Upper cylinder of a hot-blade air nipper; it also holds the cutting frame. Datum: centre of the lower face, z up, blade along x.

- Below: a shank with a 42.95 mm spigot, 2 mm high, and M5 threads on a 38 mm square for 50 mm screws. On the spigot lies a divider: collar 42.9 × 1.2 mm, then 39.95 mm diameter.
- Inside: a 40 mm piston. Closed, its boss lands at z = 46.5.
- Two 7.95 mm rods leave upward at x = ±10, sealed by 8 × 2 O-rings.
- Above: a steel frame 12.7 mm thick, underside at z = 54, with 5 × 25 mm dowels at x = ±22.5, z = 61.5 and 81.5. An M4 lock screw reaches it along y at z = 81.
- Customer: M5 on a 25 mm square, lower row at z = 10.5; G1/8 side port; 4 mm round switches.
- Load: 8 bar; 1960 N upward on roof or lower dowels.
- Thickness up to 60 mm; 400 a year.

The body needs a pressure-tight bore, slots along its length and a stiff fork. I saw it from extruded 6061-T6 profile, 62 mm round with 54 mm flats, so the switch slots come with the stock. Lathe and mill do the rest. Between slot and bore 3.2 mm of wall remains.

The roof is 7.35 mm thick, from the stop face to the fork's floor. The rod seals sit in that floor, in 2.6 mm deep seats that open upward.

Four pockets down to z = 43.5 make room for the tie screws and leave two cheeks, 27 mm over both. Sloping ribs join them to the flats. The fork is 12.8 mm wide, 0.1 mm more than the frame. In a central cut of 1960 N each lower dowel puts 490 N on each cheek, over 5 × 6.1 mm: 16 MPa.

Both flats and both narrow sides are alike, so the frame can face either way. A 43 mm counterbore, 3.4 mm deep, takes spigot and collar with 0.2 mm of float.

The part in build123d (millimetres):

```python
"""Body. Upper cylinder with the fork for the frame; the origin is the middle of the seam face."""

from math import radians, tan
from build123d import *

M4 = (4, 0.7, 3.3)
M5 = (5, 0.8, 4.2)
G1_8 = (9.728, 0.907, 8.8)  # ISO 228 G1/8 air port
M5_CLEAR = 5.5
EDGE_BREAK = 0.3
DRILL_ANGLE = 118
BORE, STROKE = 40, 20
ROOM_OPEN = 0.5  # the pistons stay this far from their floors
STOP_BOSS_H = 2
BORE_LEAD, BORE_LEAD_RISE = 1, 0.4  # seal lead-in at the mouth of each bore
BODY_D, BODY_FLATS = 62, 54
SLOT_X, SLOT_D, SLOT_MOUTH, SLOT_DEPTH = 5, 4.2, 3.2, 4.3
TIE_PITCH = 38
SEAM_Z = 46.5
SPIGOT_D = 43
SPIGOT_H = 2
PORT_FACE_D, PORT_THREAD, PORT_DRILL = 15, 7, 8.5
BODY_TOP, LEDGE_Z, FOOT_Z = 134.5, 90, 100.5
CHEEKS, RIB_W, POCKET_R = 27, 28, 5.5
FORK_PLAY, FOOT_GAP = 0.1, 0.15  # the frame rests on the fork's floor until the lower dowels' domes lift it to its height
MOUNT_PITCH, MOUNT_Z, MOUNT_THREAD, MOUNT_DRILL = 25, 57, 7, 8.3
PORT_Z, PORT_FACE_X, PORT_PASSAGE = 90.25, 30, 4
DOWEL_X = 22.5
DOWEL_ZS = (108, 128)
DOWEL_TIGHT = 4.98  # for m6 dowels, pressed in both cheeks
LOCK_Z, LOCK_RECESS_W = 127.5, 14.5
ROD_HOLE = 8.3
GLAND_W = 2.6
ROD_GLAND_D = 11.3
DIVIDER_H = 6
COLLAR_H = 1.2
COLLAR_FLOAT = 0.2
UPPER_PISTON_H = 16
ROD_PITCH = 20
FRAME_T = 12.7
BODY_H = BODY_TOP - SEAM_Z
SLOT_Y = BODY_FLATS / 2 - SLOT_DEPTH + SLOT_D / 2
FORK_W = FRAME_T + FORK_PLAY
FORK_Z = FOOT_Z - FOOT_GAP
DIVIDER_Z = SEAM_Z + SPIGOT_H
COUNTERBORE_H = SPIGOT_H + COLLAR_H + COLLAR_FLOAT
UPPER_PISTON_Z = DIVIDER_Z + DIVIDER_H + ROOM_OPEN + STROKE
ROOF_Z = UPPER_PISTON_Z + UPPER_PISTON_H + STOP_BOSS_H


def pair(pitch):
    return (-pitch / 2, pitch / 2)


ROD_XS = pair(ROD_PITCH)
TIES = [(x, y) for x in pair(TIE_PITCH) for y in pair(TIE_PITCH)]
MOUNTS = [(x, z) for x in pair(MOUNT_PITCH) for z in (MOUNT_Z, MOUNT_Z + MOUNT_PITCH)]
DOWELS = [(x, z) for z in DOWEL_ZS for x in (-DOWEL_X, DOWEL_X)]
STAND = (Align.CENTER, Align.CENTER, Align.MIN)
HANG = (Align.CENTER, Align.CENTER, Align.MAX)


def point_length(d):
    return d / 2 / tan(radians(DRILL_ANGLE / 2))


def countersink(d, lead):
    Cone(d / 2, d / 2 + lead, lead, align=HANG, mode=Mode.SUBTRACT)


def flat_hole(d, depth, lead=0):
    Cylinder(d / 2, depth, align=HANG, mode=Mode.SUBTRACT)
    if lead:
        countersink(d, lead)


def drilled_hole(d, depth, lead=0):
    flat_hole(d, depth, lead)
    with Locations((0, 0, -depth)):
        Cone(0, d / 2, point_length(d), align=HANG, mode=Mode.SUBTRACT)


def tapped_hole(thread, depth, drill_depth, lead=0):
    flat_hole(thread[0], depth, lead)
    drilled_hole(thread[2], drill_depth)


def air_port(passage_d, passage_depth):
    flat_hole(G1_8[0], PORT_THREAD)
    flat_hole(G1_8[2], PORT_DRILL)
    flat_hole(passage_d, passage_depth)


def facing(origin, way):
    return Plane(origin, z_dir=way)


def half_section(points):
    """A section in (radius, height), to be revolved about Z."""
    with BuildSketch(Plane.XZ) as section:
        Polygon(*points, align=None)
    return section.sketch


def body_outline():
    with BuildSketch() as outline:
        Circle(BODY_D / 2)
        Rectangle(BODY_D, BODY_FLATS, mode=Mode.INTERSECT)
    return outline.sketch


def switch_slots():
    with BuildSketch() as slots:
        with GridLocations(2 * SLOT_X, 2 * SLOT_Y, 2, 2):
            Circle(SLOT_D / 2)
        with GridLocations(2 * SLOT_X, BODY_FLATS, 2, 2):
            Rectangle(SLOT_MOUTH, SLOT_D)
    return slots.sketch


ledge, fork, roof = LEDGE_Z - SEAM_Z, FORK_Z - SEAM_Z, ROOF_Z - SEAM_Z
with BuildPart() as body:
    extrude(body_outline(), BODY_H)
    # The broken edges of body and flange make the seam a fine vee
    chamfer(body.edges().group_by(Axis.Z)[0], EDGE_BREAK)
    extrude(switch_slots(), BODY_H, mode=Mode.SUBTRACT)
    # Bore, with the counterbore for the divider's collar and the shank's spigot
    revolve(half_section([(0, 0), (SPIGOT_D / 2 + EDGE_BREAK, 0), (SPIGOT_D / 2, EDGE_BREAK), (SPIGOT_D / 2, COUNTERBORE_H),
                          (BORE / 2 + BORE_LEAD_RISE, COUNTERBORE_H), (BORE / 2, COUNTERBORE_H + BORE_LEAD), (BORE / 2, roof), (0, roof)]), Axis.Z, mode=Mode.SUBTRACT)
    # Four pockets for the tie screws leave the cheeks and their ribs
    with BuildSketch(Plane.XY.offset(ledge)):
        with GridLocations(RIB_W + BODY_D, CHEEKS + BODY_D, 2, 2):
            RectangleRounded(BODY_D, BODY_D, POCKET_R)
    extrude(amount=BODY_H, mode=Mode.SUBTRACT)
    # The ribs slope from the flats to the cheeks
    with BuildSketch(Plane.YZ):
        Polygon((BODY_FLATS / 2, ledge), (BODY_D, ledge), (BODY_D, BODY_H), (CHEEKS / 2, BODY_H), align=None)
        mirror(about=Plane.YZ)
    extrude(amount=BODY_D, both=True, mode=Mode.SUBTRACT)
    # Fork with its lead-in
    with BuildSketch(Plane.YZ):
        Polygon((0, fork), (FORK_W / 2, fork), (FORK_W / 2, BODY_H - EDGE_BREAK), (FORK_W / 2 + EDGE_BREAK, BODY_H), (0, BODY_H), align=None)
        mirror(about=Plane.YZ)
    extrude(amount=BODY_D, both=True, mode=Mode.SUBTRACT)
    # Rod holes and the seats of the rod seals; with the rods drawn, the seals are changed from the bore and the frame stays pinned
    with Locations(*[(x, 0, fork) for x in ROD_XS]):
        flat_hole(ROD_HOLE, fork - roof)
        flat_hole(ROD_GLAND_D, GLAND_W, EDGE_BREAK)
    with Locations(*[(x, y, ledge) for x, y in TIES]):
        flat_hole(M5_CLEAR, ledge)
    # Both flats are alike, so that the frame can face either way
    for side in (-1, 1):
        out = (0, side, 0)
        with BuildSketch(Plane((0, side * CHEEKS / 2, LOCK_Z - SEAM_Z), x_dir=(0, 0, 1), z_dir=out)):
            SlotCenterPoint((LOCK_RECESS_W / 2, 0), (0, 0), LOCK_RECESS_W)
        extrude(amount=BODY_FLATS / 2, mode=Mode.SUBTRACT)
        with Locations(facing((0, side * CHEEKS / 2, LOCK_Z - SEAM_Z), out)):
            flat_hole(M4[0], CHEEKS / 2)
        with Locations(*[facing((x, side * CHEEKS / 2, z - SEAM_Z), out) for x, z in DOWELS]):
            flat_hole(DOWEL_TIGHT, CHEEKS / 2, EDGE_BREAK)
        with Locations(*[facing((x, side * BODY_FLATS / 2, z - SEAM_Z), out) for x, z in MOUNTS]):
            tapped_hole(M5, MOUNT_THREAD, MOUNT_DRILL)
    # Opening ports, G1/8, one on each narrow side
    with Locations(*[facing((side * PORT_FACE_X, 0, PORT_Z - SEAM_Z), (side, 0, 0)) for side in (-1, 1)]):
        Cylinder(PORT_FACE_D / 2, BODY_D / 2, align=STAND, mode=Mode.SUBTRACT)
        air_port(PORT_PASSAGE, PORT_FACE_X - BORE / 2 + 1)

result = body.part
```
